- Closes the left front corner of a cart's sheet steel cover, between its side, its nose and its sloping top.
- Datum: the floor under the drive axle's middle; x to the rear, y to the right, z up, in mm. All points lie on the cover's inside faces.
- The side panel ends at (-632, -298.5) and the nose panel at (-820, -157). Both stand upright from z = 320 to 461.
- Above 461, the side's and the nose's slopes meet at (-632, -157, 551.5).
- The neighbours are 1.5 mm sheet steel, joined to this piece for good and painted with it.
- Behind the lower edge lies the deck's flange, with an M6 thread at z = 331, halfway between side and nose.
- It takes knocks from pallets and knees, and must show no open seam.
- Needed: 60 a year.

Two flat faces close this corner: an upright skirt 141 mm high and a sloping triangle above it. I cut them as one blank and fold it once along the shoulder, by 51 degrees. Two separate pieces would add a 235 mm weld on an edge that gets knocked.

DC01, 1.52 mm thick, matches the neighbours, so the seams melt evenly and can be ground flush before painting. The inside radius is 2 mm.

The skirt's ends and the triangle's two free edges stay 0.1 mm short of the theoretical lines. That leaves a root gap for the weld without a visible opening.

One 6.6 mm hole, 11 mm above the lower edge and in the middle of the skirt, takes the M6 screw into the deck's flange.

CAD program (FreeCAD, mm):

```python
"""Cover left corner."""

import math

import FreeCAD as App
import Part
from FreeCAD import Vector

Y, Z = Vector(0, 1, 0), Vector(0, 0, 1)
T_SKIN = 1.52
R_SKIN = 2
SEAM = 0.1  # root gap of a welded seam
CLEAR = {3: 3.4, 4: 4.5, 5: 5.5, 6: 6.6, 8: 9, 10: 11, 16: 17}  # clearance holes
COVER_Y, NOSE_Y = 298.5, 157
NOSE_X = -820
CREASE_X = -632
HEM_Z, SHOULDER_Z, ROOF_Z = 320, 461, 551.5
COVER_SCREW_Z = 331
CORNER_OUT = Vector(NOSE_Y - COVER_Y, CREASE_X - NOSE_X, 0).normalize()  # square to the right corner facet
# on the cover's inside face
CORNER_SCREW = Vector((CREASE_X + NOSE_X) / 2, (COVER_Y + NOSE_Y) / 2, COVER_SCREW_Z)


def bent(origin, inward, run, t, r):
    """Section of the folded sheet: a wall up to the shoulder, then a slope that runs inward to the roof."""
    turn = math.atan2(run, ROOF_Z - SHOULDER_Z)
    bend_z = SHOULDER_Z - r * math.tan(turn / 2)

    def point(u, z):
        return origin + inward * u + Z * z

    def on_bend(radius, angle):
        return point(r - radius * math.cos(angle), bend_z + radius * math.sin(angle))

    near = [on_bend(r, a) for a in (0, turn / 2, turn)]
    far = [on_bend(r + t, a) for a in (0, turn / 2, turn)]
    near_foot, far_foot = point(0, HEM_Z), point(-t, HEM_Z)
    near_top = point(run, ROOF_Z)
    far_top = point(run - t * math.cos(turn), ROOF_Z + t * math.sin(turn))
    edges = [
        Part.LineSegment(near_foot, near[0]),
        Part.Arc(*near),
        Part.LineSegment(near[2], near_top),
        Part.LineSegment(near_top, far_top),
        Part.LineSegment(far_top, far[2]),
        Part.Arc(*far[::-1]),
        Part.LineSegment(far[0], far_foot),
        Part.LineSegment(far_foot, near_foot),
    ]
    return Part.Face(Part.Wire([e.toShape() for e in edges]))


rear = Vector(CREASE_X, COVER_Y, SHOULDER_Z)
front = Vector(NOSE_X, NOSE_Y, SHOULDER_Z)
apex = Vector(CREASE_X, NOSE_Y, ROOF_Z)
along = (front - rear).normalize()
normal = (front - rear).cross(apex - rear).normalize()

section = bent(
    Vector(CREASE_X, COVER_Y, 0) + along * SEAM,
    CORNER_OUT * -1,
    (rear - apex).dot(CORNER_OUT),
    T_SKIN,
    R_SKIN,
)
corner = section.extrude(along * ((front - rear).Length - 2 * SEAM))

for a, b in ((apex, rear), (front, apex)):  # the facet is a triangle
    inward = normal.cross(b - a).normalize()
    keep = Part.makeBox(2000, 2000, 1000, Vector(-1000, -1000, 0))
    keep.Placement = App.Placement(a + inward * SEAM, App.Rotation(Z, inward)) * keep.Placement
    corner = corner.common(keep)

corner = corner.cut(Part.makeCylinder(CLEAR[6] / 2, T_SKIN + 2, CORNER_SCREW - CORNER_OUT, CORNER_OUT))

result = corner.mirror(Vector(0, 0, 0), Y)
Part.show(result)
```
